Please design the flap over the water tank of a countertop cooking machine. The user opens it to fill the tank or lift it out.

Take the hinge axis as datum, at the middle of the flap's length; the flap lies toward −x, and z is up. A straight 3 mm rod is pushed in along the axis through lugs on the deck, which leave 82.5 between them. The well to be covered runs from x −120.5 to −15.5 and is 67 wide. Around it the deck has a recess with its floor at z −3, which reaches from x −125.5 and is 82 wide. The tank's rim ends 0.5 below that floor.

A separate finger pull is glued on near the free edge, with two 2 mm pegs at x −121, y −4 and 26. The flap swings past 180 degrees by hand and stays shut by its own weight. Splashes and wiping; 2,000 a year.

This is a plain plate with a hinge, so the question is how to mould the hinge bore cheaply. A bore 81 long would need a long core pulled from the side. I split it into three spans instead: open downward at both ends, upward in the middle. Blades from the two mould halves form it, no slide is needed, and the rod is still held all round. The bore is 3.3 for free turning on the 3 mm rod.

The plate is 3 thick and lies on the recess floor, its top level with the hinge axis. At 125 × 81 it laps the well by 4.5 at the free edge and by 7 at each side. It fits between the lugs with 1.5 to spare. Two 2.3 holes take the pull's pegs. PC-ABS V0 is stiff and tough enough for a flap that is dropped shut.

CAD program (build123d, mm):

```python
"""Tank cover."""

import math
from build123d import *

SHUT_OFF = math.tan(math.radians(3.5))  # lean of the edges along which cavity and core shut on each other
COVER_T = 3
COVER_W = 125
KNUCKLE_R = 3
HINGE_ROD_D = 3
KNUCKLE_BORE = HINGE_ROD_D + 0.3
TANK_COVER_L = 81
TANK_PULL_Y = 11
PULL_X = -121
PULL_PEGS = (-15, 15)
PEG_HOLE = 2.3
UP = (Align.CENTER, Align.CENTER, Align.MIN)
CUT = Mode.SUBTRACT


def taper(*levels, y=0):
    """A block whose sides lean each in its own way: levels are (z, x of one side, x of the other, length along y)."""
    with BuildPart() as block:
        for z, x0, x1, length in levels:
            with BuildSketch(Plane.XY.offset(z)), Locations(((x0 + x1) / 2, y)):
                Rectangle(abs(x1 - x0), length)
        loft(ruled=True)
    return block.part


def bore(places, z0, z1, d):
    with Locations(*[(x, y, min(z0, z1)) for x, y in places]):
        Cylinder(d / 2, abs(z1 - z0), align=UP, mode=CUT)


def facing(point, way, x_dir=None):
    """The place whose z axis points along way."""
    return Plane(origin=point, x_dir=x_dir, z_dir=way).location


def half_bores(spans, d, way):
    """Bores along y for a hinge rod, each open upward (way 1) or downward (-1), so that no slide is needed to mould them.
    Their ends lean, as there the blades of core and cavity shut on each other."""
    tip, root = -d / 2 - 0.1, 2 * KNUCKLE_R
    with BuildPart() as slots:
        for y0, y1 in spans:
            add(taper(*[(z * way, -d, d, y1 - y0 + 2 * (z - tip) * SHUT_OFF) for z in (tip, root)], y=(y0 + y1) / 2))
        with BuildSketch(Plane.XZ.offset(1 - spans[0][0])):
            Circle(d / 2)
            Polygon(*[(x * way, z * way) for x, z in ((-d / 2, 0), (d / 2, 0), (d / 2 + 0.15, root), (-d / 2 - 0.15, root))], align=None)
        extrude(amount=spans[0][0] - spans[-1][1] - 2, mode=Mode.INTERSECT)
    return slots.part


def thirds(length):
    """Spans of a knuckle's bore: open downward at both ends, upward in the middle."""
    return [(-length / 2, -length / 6), (length / 6, length / 2)], [(-length / 6, length / 6)]


def knuckles(barrels, below, above):
    """Adds hinge barrels along y to the cover that is being built."""
    with Locations(*[facing((0, y0, 0), (0, 1, 0)) for y0, _ in barrels]):
        Cylinder(KNUCKLE_R, barrels[0][1] - barrels[0][0], align=UP)
    add(half_bores(below, KNUCKLE_BORE, -1), mode=CUT)
    add(half_bores(above, KNUCKLE_BORE, 1), mode=CUT)


length = TANK_COVER_L
pull_y = TANK_PULL_Y

with BuildPart() as plate:
    with BuildSketch(Plane.XY.offset(-KNUCKLE_R)) as outline:
        Rectangle(COVER_W, length, align=(Align.MAX, Align.CENTER))
        fillet(outline.vertices().group_by(Axis.X)[0], 2)
    extrude(amount=COVER_T)
    knuckles([(-length / 2, length / 2)], *thirds(length))
    bore([(PULL_X, pull_y + y) for y in PULL_PEGS], -KNUCKLE_R, 0, PEG_HOLE)

result = plate.part
```
